- Body of a hydraulic vane actuator that turns a display robot's shoulder or waist.
- Datum: shaft axis is Z, output face z = 0, mounting side +Y.
- Vane: 49.8 wide, tip radius 27.9, centred at z −47. Shaft: 29 hub, 25 journals; a 25 × 1.5 O-ring in the housing seals the rear one.
- Rear needle bearing: 32 outside, 16 long, z −94 to −78.
- End cap: 78 flange at z −11.8, clear of the housing, 59 spigot that seats at z −22, four M4 screws on a 68 circle, at 45° to X and Y.
- A fixed barrier stands in the chamber on two 6 mm dowels, radius 21.25, 30° each side of +Y.
- Mounting plate at y = 44: four M4 screws on a 34 square centred at z −40; 4 mm dowels at z −23 and −57.
- Two M5 hose fittings at mid-chamber, 50° each side of +Y. Angle sensor behind: two M3 screws, 54 apart.
- A hose clamp's M4 screw enters the mounting face at z −92.
- Oil up to 6 MPa; 86 N m; 6.4 kN on the bearing.
- 30 a year.

The vane must run close to its chamber without touching, so the chamber is round, 56 across and 50 long, and fine-bored. I mill the housing from 7075-T6 and anodise it. Chamber, cap register and shaft land are cut from the front in one set-up. The bearing seat is cut from the back, clocked in on that land.

The outside is 78, which leaves an 11 mm wall: 6 × (39² + 28²)/(39² − 28²) = 19 MPa at the bore. The wall is that thick because the cap's M4 threads must lie outside the 59 register, where 2.5 mm remains between them.

A foot 48 wide grows out of the drum to y = 44. One of its dowels enters a round hole, the other a slot pointing at the first, so a small error in their spacing doesn't jam the mounting. Each port has a flat spot face for its seal. The register's mouth is tapered over 1 mm to let the cap's O-ring in uncut. The chamber's own edges stay sharp, as a chamfer would pass oil round the vane.

The part in FreeCAD (millimetres):

```python
"""Shoulder housing."""

import math
import FreeCAD as App
import Part
from FreeCAD import Vector

SIDES = (1, -1)
X, Y, Z = Vector(1, 0, 0), Vector(0, 1, 0), Vector(0, 0, 1)

PITCH = {3: 0.5, 4: 0.7, 5: 0.8}
LEAD_IN, DRILL_POINT = 0.3, 0.3
EDGE_BREAK = 0.5  # on cut edges that a hand meets


def rod(d, start, way, length):
    return Part.makeCylinder(d / 2, length, start, way)


def bore_tool(at, way, profile):
    """A hole's tool, turned from its half section (radius, depth)."""
    outline = Part.makePolygon([Vector(u, 0, v) for u, v in profile + profile[:1]])
    tool = Part.Face(outline).revolve(Vector(0, 0, 0), Z, 360)
    tool.Placement = App.Placement(at, App.Rotation(Z, way))
    return tool


def tapped(at, way, m, depth):
    r, core = m / 2, round(m - PITCH[m] + 0.01, 1)
    deep = depth + 2 * PITCH[m]
    return bore_tool(at, way, [(0, -0.5), (r, -0.5), (r, depth), (core / 2, depth), (core / 2, deep), (0, deep + DRILL_POINT * core)])


def reamed(at, way, d, depth, sharp=False):
    r = d / 2
    mouth = [(r, -0.5)] if sharp else [(r + LEAD_IN, -0.5), (r + LEAD_IN, 0), (r, LEAD_IN)]
    return bore_tool(at, way, [(0, -0.5), *mouth, (r, depth), (0, depth + DRILL_POINT * d)])


def circle_of(count, d, first=0):
    return [(d / 2 * math.cos(a), d / 2 * math.sin(a)) for a in (math.radians(first + 360 * k / count) for k in range(count))]


def corners(x, y):
    return [(sx * x, sy * y) for sx in (-1, 1) for sy in (-1, 1)]


def lead_in(d, z, length):
    """The 30 degree lead-in of a bore on the Z axis: its mouth is at z, and it runs a length up or down."""
    mouth = d / 2 + abs(length) * math.tan(math.radians(30))
    return Part.makeCone(mouth, d / 2, abs(length), Vector(0, 0, z), Z if length > 0 else -Z)


# The vane actuator
od, bore, hub, journal = 78, 56, 29, 25
bearing_od, bearing_w = 32, 16
cap, register, recess, circle = 12, 59, 1, 68
pin, port, ears = 6, 50, 54
vane_width = 50
PIN_BEARING = 30
PIN_DEEP = 6
LAND = 6
LAND_PLAY = 0.1
GLAND_W = 2
GLAND_D = 1.2
GLAND_LIP = 2.5
SEAL_LEAD_IN = 1
SPOT_FACE = (11, 0.8)  # the flat seat of a banjo's bonded seal
FOOT_Y, FOOT_W, FOOT_SCREWS, FOOT_Z = 44, 48, 17, -40
FOOT_FILLET = 8.5
DOWEL_D = 4
DOWEL_DEEP = 7
DOWEL_FIT = 0.02
DOWEL_SLOT_Z, DOWEL_SLOT_PLAY = FOOT_Z - FOOT_SCREWS, 3  # a foot's second dowel stands in a slot that points at the first
SEAT_PRESS = 0.03  # R6 seats for the needle cups
CLAMP_SCREW_DEEP, FOOT_CLAMP_Z = 9.5, -92  # the tapped holes for hose clamps

# Top and floor of the chamber, the rear bearing's inner face, and the housing's back
top = -bearing_w - LAND
floor = top - vane_width
seat = floor - LAND
back = seat - bearing_w - recess


def ports():
    """M5 ports on both sides of the barrier's middle, each in a spot face."""
    head, sunk = SPOT_FACE
    end = (od - bore) / 2 + 0.6 + 0.01
    profile = [(0, -0.5), (head / 2, -0.5), (head / 2, sunk), (2.5, sunk), (2.5, end), (0, end)]
    ways = [Vector(s * math.sin(math.radians(port)), math.cos(math.radians(port)), 0) for s in SIDES]
    return [bore_tool(way * (od / 2) + Z * ((top + floor) / 2), -way, profile) for way in ways]


def barrier_pin_holes():
    """The holes for the barrier's dowels in one of the chamber's ends."""
    r, a = (bore + hub) / 4, math.radians(PIN_BEARING)
    return [reamed(Vector(s * r * math.sin(a), r * math.cos(a), floor), -Z, pin - DOWEL_FIT, PIN_DEEP, sharp=True) for s in SIDES]


def housing_holes():
    holes = ports() + barrier_pin_holes()
    holes += [tapped(Vector(s * ears / 2, 0, back), Z, 3, 7) for s in SIDES]
    holes.append(tapped(Vector(0, FOOT_Y, FOOT_CLAMP_Z), -Y, 4, CLAMP_SCREW_DEEP))
    holes += [tapped(Vector(x, y, -cap), -Z, 4, 10) for x, y in circle_of(4, circle, 45)]
    holes.append(reamed(Vector(0, FOOT_Y, FOOT_Z + FOOT_SCREWS), -Y, DOWEL_D + DOWEL_FIT, DOWEL_DEEP))
    return holes + [tapped(Vector(x, FOOT_Y, FOOT_Z + z), -Y, 4, 12) for x, z in corners(FOOT_SCREWS, FOOT_SCREWS)]


def housing_outline():
    """The round case with its foot, at the housing's back."""
    r, w, f, e = od / 2, FOOT_W / 2, FOOT_FILLET, 2 * EDGE_BREAK
    # the fillet between the case and the foot: its centre, and its middle and end on the case
    cx = w + f
    cy = math.sqrt((r + f) ** 2 - cx ** 2)
    jx, jy = cx * r / (r + f), cy * r / (r + f)
    a = (math.pi + math.atan2(cy, cx) + math.pi) / 2
    mx, my = cx + f * math.cos(a), cy + f * math.sin(a)
    k = e * (1 - math.sqrt(0.5))

    def at(x, y):
        return Vector(x, y, back)

    curves = [
        Part.Arc(at(-jx, jy), at(0, -r), at(jx, jy)),
        Part.Arc(at(jx, jy), at(mx, my), at(w, cy)),
        Part.LineSegment(at(w, cy), at(w, FOOT_Y - e)),
        Part.Arc(at(w, FOOT_Y - e), at(w - k, FOOT_Y - k), at(w - e, FOOT_Y)),
        Part.LineSegment(at(w - e, FOOT_Y), at(e - w, FOOT_Y)),
        Part.Arc(at(e - w, FOOT_Y), at(k - w, FOOT_Y - k), at(-w, FOOT_Y - e)),
        Part.LineSegment(at(-w, FOOT_Y - e), at(-w, cy)),
        Part.Arc(at(-w, cy), at(-mx, my), at(-jx, jy)),
    ]
    return Part.Wire([c.toShape() for c in curves])


def dowel_slot():
    r, h = (DOWEL_D + DOWEL_FIT) / 2, DOWEL_SLOT_PLAY / 2

    def at(x, z):
        return Vector(x, FOOT_Y, DOWEL_SLOT_Z + z)

    curves = [
        Part.LineSegment(at(r, -h), at(r, h)),
        Part.Arc(at(r, h), at(0, h + r), at(-r, h)),
        Part.LineSegment(at(-r, h), at(-r, -h)),
        Part.Arc(at(-r, -h), at(0, -h - r), at(r, -h)),
    ]
    return Part.Face(Part.Wire([c.toShape() for c in curves])).extrude(-Y * DOWEL_DEEP)


def make_shoulder_housing():
    case = Part.Face(housing_outline()).extrude(Z * (-back - cap))
    rims = [e for e in case.Edges if min(abs(e.CenterOfMass.z - z) for z in (back, -cap)) < 0.01]
    case = case.makeChamfer(EDGE_BREAK, rims)

    case = case.cut(dowel_slot())
    mouth = [
        e for e in case.Edges
        if abs(e.CenterOfMass.y - FOOT_Y) < 0.01
        and abs(e.CenterOfMass.x) < DOWEL_D
        and abs(e.CenterOfMass.z - DOWEL_SLOT_Z) < DOWEL_D
    ]
    case = case.makeChamfer(LEAD_IN, mouth)

    # The O-ring's groove is in the land beyond the chamber's floor
    bores = [
        (register, top, -top - cap),
        (bore, floor, top - floor),
        (journal + LAND_PLAY, seat, LAND),
        (journal + 2 * GLAND_D, floor - GLAND_LIP - GLAND_W, GLAND_W),
        (bearing_od - SEAT_PRESS, back, seat - back),
    ]
    for d, z, length in bores:
        case = case.cut(rod(d, Vector(0, 0, z), Z, length))
    case = case.cut(lead_in(register, -cap, -SEAL_LEAD_IN))
    case = case.cut(lead_in(bearing_od - SEAT_PRESS, back, 2 * LEAD_IN))
    return case.cut(housing_holes())


result = make_shoulder_housing()
Part.show(result)
```
